A servomotor turns a robot's column through a spur stage. The pinion sits on the motor's shaft. Distances run from the shaft's shoulder.

- Shaft: 28 mm, ends at 55, with a key 8 wide that stands 3 mm proud and an M10 thread in its end.
- Mating gear: 140 teeth, module 2, 20°, teeth thinned by 0.16 mm. It lies from 62 to 86, with its centre 166 mm from the shaft.
- A washer of 34 mm and a screw hold the pinion against the shoulder from the far end.
- The housing leaves a bore of 68 round it.
- Peak torque 75 N m, both ways, up to 4,000 rpm, in gear oil.
- Backlash of about 0.3 mm at the mesh is allowed.

We build 300 a year.

A centre distance of 166 with 140 teeth leaves 26 for the pinion. Its mating gear starts 7 mm beyond the shaft's end, so the teeth have to hang out in front. A hub of 46 carries them, and the whole piece is 87 long. The toothed part is 26 wide against the gear's 24, so a small axial error costs no contact.

At 75 N m the teeth carry 75 / 0.026 = 2,885 N, and their roots bear 2,885 / (24 × 2 × 0.346) = 174 MPa. Case-hardened 16MnCr5 takes that in both directions.

The blank is turned, the keyway broached and the teeth hobbed. After hardening only the bore is ground. Each tooth is thinned by 0.16, which leaves room for distortion and stays near the allowed backlash.

A recess of 35, 12 deep, takes the washer. Between it and the tooth roots 6 mm of steel remain.

The part in CadQuery (millimetres):

```python
"""A1 pinion. z runs from its toothed end toward the motor; the shaft's shoulder is at z = 87."""

import math
import cadquery as cq

# motor shaft
SHAFT_D = 28
KEY = (8, 3)
SHAFT_SHOULDER = 5

# A1 stage
MODULE = 2
PINION = 26
BACKLASH = 0.16
TEETH = (134, 158)
HUB_D = 46
MOTOR_FACE = 225
WASHER = (34, 6)
LEAD = 0.3


def polar(r, angle):
    return r * math.cos(math.radians(angle)), r * math.sin(math.radians(angle))


def pinion():
    """It is keyed, and a washer and a screw in the shaft's end draw it against the shaft's shoulder."""
    length = MOTOR_FACE - SHAFT_SHOULDER - TEETH[0] + 1
    face = TEETH[1] - TEETH[0] + 2
    blank = gear_outline(MODULE, PINION, BACKLASH).extrude(face)
    hub = (
        cq.Workplane("XY", origin=(0, 0, face - 2))
        .circle(HUB_D / 2)
        .extrude(length - face + 2)
        .faces(">Z")
        .edges()
        .chamfer(LEAD)
    )
    return blank.union(hub).cut(bore(length)).cut(keyway(-1, length + 1))


def bore(length):
    seat_r, seat_z = (WASHER[0] + 1) / 2, 2 * WASHER[1]
    r = SHAFT_D / 2
    return (
        cq.Workplane("XZ")
        .polyline([
            (0, 0),
            (seat_r + LEAD, 0),
            (seat_r, LEAD),
            (seat_r, seat_z),
            (r + LEAD, seat_z),
            (r, seat_z + LEAD),
            (r, length - LEAD),
            (r + LEAD, length),
            (0, length),
        ])
        .close()
        .revolve(360, (0, 0, 0), (0, 1, 0))
    )


def gear_outline(module, teeth, backlash):
    """Involute teeth of 20 degrees, the first on +x."""
    pitch_r = module * teeth / 2
    base, tip, root = pitch_r * math.cos(math.radians(20)), pitch_r + module, pitch_r - 1.25 * module

    def involute(r):
        angle = math.acos(min(base / r, 1))
        return math.tan(angle) - angle

    def half(r):
        return math.degrees((math.pi * module / 2 - backlash) / (2 * pitch_r) + involute(pitch_r) - involute(r))

    foot = root + 0.3 * module
    spread = half(foot) + math.degrees(0.25 * module / root)
    outline = cq.Workplane("XY").moveTo(*polar(root, -spread))
    for k in range(teeth):
        mid = 360 * k / teeth
        if k:
            outline = outline.lineTo(*polar(root, mid - spread))
        outline = (
            outline.lineTo(*polar(foot, mid - half(foot)))
            .threePointArc(polar(pitch_r, mid - half(pitch_r)), polar(tip, mid - half(tip)))
            .lineTo(*polar(tip, mid + half(tip)))
            .threePointArc(polar(pitch_r, mid + half(pitch_r)), polar(foot, mid + half(foot)))
            .lineTo(*polar(root, mid + spread))
        )
    return outline.close()


def keyway(z0, z1):
    return (
        cq.Workplane("XY", origin=(SHAFT_D / 4, 0, z0))
        .rect(SHAFT_D / 2 + 2 * KEY[1] + 0.6, KEY[0])
        .extrude(z1 - z0)
        .edges("|Z")
        .fillet(0.1)
    )


result = pinion()
```
